Goal: the inflatable half of a soft arm that lies on its side and bends at least 60 degrees in the plane of the table, at 38 kPa (40 at most).

The datum is the seam, y = 0, at mid-height, with x along the arm from the hub's axis, which lies at y = 4.

- A back that cannot stretch is bonded to the seam, up to x = 63.5.
- The root lies on a three-cornered core. That face meets the seam at x = 6.93 and leans back toward the hub, 30 degrees from the seam's normal. Core and arm are 23 mm high.
- Air leaves the core through a groove at y = 2.75 to 5.25, z = ±1.5.
- A hard bar on the back, 14 mm high and 2 mm thick, stands 4.2 mm into this piece at x = 59 to 61, and brings in the back's tension of about 12 N.

Depth from the seam: 22 mm at most. 60 a year.

Three crests at 19 mm pitch let the outer side lengthen while the back holds its length. The piece is 17.5 mm deep at the crests and 7.8 mm in the valleys, which open as it bends. I mould it in silicone of 20 Shore A, firm enough for chambers 19 mm high. A core plate forms them from the open seam side.

Walls are 2 mm, with a 3 mm rim along the top and bottom of the seam for the bond. Flat walls this tall would balloon, so a 4 mm web crosses the middle of each chamber but the last, and 4 mm ribs stand between chambers.

A channel, 3.5 mm high and 5.5 mm deep, runs along the seam through all of them and covers the core's groove with 0.25 mm to spare.

Beyond x = 56 the tip is solid. The bar's pocket there is 0.3 mm tight in height and thickness, so the rubber grips it, and 3 mm of silicone separates it from the air.

The model, in build123d:

```python
"""Arm body. Moulded in 20 Shore A silicone, since its chambers are 19 mm high."""

from math import cos, radians, sin, tan
from build123d import *

WALL, SEAM, SEAM_H, CHANNEL_W = 2, 3, 1, 3.5  # chamber wall, its bonded rim, and the channel between chambers
RUBBER_GRIP = 0.3  # a slot in silicone is so much narrower than the plastic that is pushed into it
CRESTS, CREST_PITCH, FIRST_CREST = 3, 19, 20
ARM_DEPTH, ARM_H, ARM_EDGE_R = 17.5, 23, 0.8
ARM_CREST_R, ARM_VALLEY_R, ARM_FLANK = 5.5, 3, 20
BACK_T = 2.6
STRIP_TO = 61
STRIP_W = 14
STRIP_T = 2
STRIP_PROUD = 0.2  # the strip is webbing in the back, and stands so far out of the back's outer face; the bar stands on the strip
ANCHOR_T, ANCHOR_H = 2, 5
CORE_R = 4  # from the centre to each side of the three-cornered core
RIB_T, ARM_WEB_T = 4, 4  # between two chambers, and across the middle of each
ARM_CHANNEL_DEPTH = 5.5
ARM_TIP = FIRST_CREST + (CRESTS - 1) * CREST_PITCH + ARM_CREST_R


def valley_of(pitch, crest, crest_r, valley_r, lean):
    """How high the valleys of a scalloped edge lie."""
    radii, a = crest_r + valley_r, radians(lean)
    return crest - radii * (1 - sin(a)) - (pitch / 2 - radii * cos(a)) / tan(a)


def scallops(first, count, pitch, crest, crest_r, valley_r, lean, neck):
    """The face between the x axis and a row of round crests. It starts at x = 0, neck high, and ends square behind the last crest."""
    a = radians(lean)
    shoulder = crest - crest_r * (1 - sin(a))
    valley = valley_of(pitch, crest, crest_r, valley_r, lean)
    tip = first + (count - 1) * pitch + crest_r
    with BuildSketch() as face:
        with BuildLine():
            here = (0, neck)
            for k in range(count):
                x, low = first + k * pitch, valley if k else neck
                foot_y = low + valley_r * (1 - sin(a))
                foot = (x - crest_r * cos(a) - (shoulder - foot_y) * tan(a), foot_y)
                bottom = (foot[0] - valley_r * cos(a), low)
                if k:
                    start = (2 * bottom[0] - foot[0], foot_y)
                    Line(here, start)
                    ThreePointArc(start, bottom, foot)
                else:
                    Line(here, bottom)
                    RadiusArc(bottom, foot, -valley_r)
                rise = (x - crest_r * cos(a), shoulder)
                here = (tip, crest - crest_r) if k == count - 1 else (x + crest_r * cos(a), shoulder)
                Line(foot, rise)
                ThreePointArc(rise, (x, crest), here)
            Polyline(here, (tip, 0), (0, 0), (0, neck))
        make_face()
    return face.sketch


CREST_XS = [FIRST_CREST + k * CREST_PITCH for k in range(CRESTS)]
ARM_NECK = valley_of(CREST_PITCH, ARM_DEPTH, ARM_CREST_R, ARM_VALLEY_R, ARM_FLANK)
CORE_CORNER = CORE_R * tan(radians(60))  # where the seam passes the core's corner


def arm_form():
    """The arm's outside. Its root is cut at 60 degrees, to lie on one side of the core."""
    with BuildPart() as form:
        extrude(scallops(FIRST_CREST, CRESTS, CREST_PITCH, ARM_DEPTH, ARM_CREST_R, ARM_VALLEY_R, ARM_FLANK, ARM_NECK), amount=ARM_H / 2, both=True)
        fillet([edge for edge in form.edges().filter_by(Plane.XY) if edge.center().X > 1 and edge.center().Y > 1], ARM_EDGE_R)
        with Locations(Pos(CORE_CORNER, 0) * Rot(0, 0, 30)):
            Box(ARM_DEPTH, 2 * ARM_DEPTH, 2 * ARM_H, align=(Align.MAX, Align.CENTER, Align.CENTER), mode=Mode.SUBTRACT)
    return form.part


def arm_air():
    """Three chambers that follow the crests, with their webs and a rim for the seam, and the channel from the core. The tip is solid"""
    with BuildSketch() as chambers:
        add(scallops(FIRST_CREST, CRESTS, CREST_PITCH, ARM_DEPTH - WALL, ARM_CREST_R - WALL, ARM_VALLEY_R + WALL, ARM_FLANK, ARM_NECK - WALL))
        with Locations(*[(x - CREST_PITCH / 2, 0) for x in CREST_XS]):
            Rectangle(RIB_T, 2 * ARM_DEPTH, mode=Mode.SUBTRACT)
        with Locations(*[(x, 0) for x in CREST_XS]):
            Rectangle(ARM_WEB_T, 2 * ARM_DEPTH, mode=Mode.SUBTRACT)
        split(bisect_by=Plane.YZ.offset(FIRST_CREST - CREST_PITCH / 2))
    with BuildPart() as air:
        extrude(chambers.sketch, amount=ARM_H / 2 - WALL, both=True)
        with Locations((0, 0, ARM_H / 2), (0, 0, -ARM_H / 2)):
            Box(ARM_TIP, SEAM_H, 2 * SEAM, align=(Align.MIN, Align.MIN, Align.CENTER), mode=Mode.SUBTRACT)
        Box(CREST_XS[-1], ARM_CHANNEL_DEPTH, CHANNEL_W, align=(Align.MIN, Align.MIN, Align.CENTER))
        split(bisect_by=Plane.YZ.offset(CREST_XS[-1] - ARM_WEB_T / 2), keep=Keep.BOTTOM)
    return air.part


ANCHOR_IN_BACK = Pos(STRIP_TO - ANCHOR_T, STRIP_T - BACK_T - STRIP_PROUD, 0) * Rot(0, 90, 0)


def anchor_pocket():
    with BuildPart() as pocket:
        with Locations(ANCHOR_IN_BACK * Pos(0, 0, ANCHOR_T / 2)):
            Box(STRIP_W - RUBBER_GRIP, ANCHOR_H, ANCHOR_T - RUBBER_GRIP, align=(Align.CENTER, Align.MIN, Align.CENTER))
    return pocket.part


with BuildPart() as body:
    add(arm_form())
    add(arm_air(), mode=Mode.SUBTRACT)
    add(anchor_pocket(), mode=Mode.SUBTRACT)

result = body.part
```
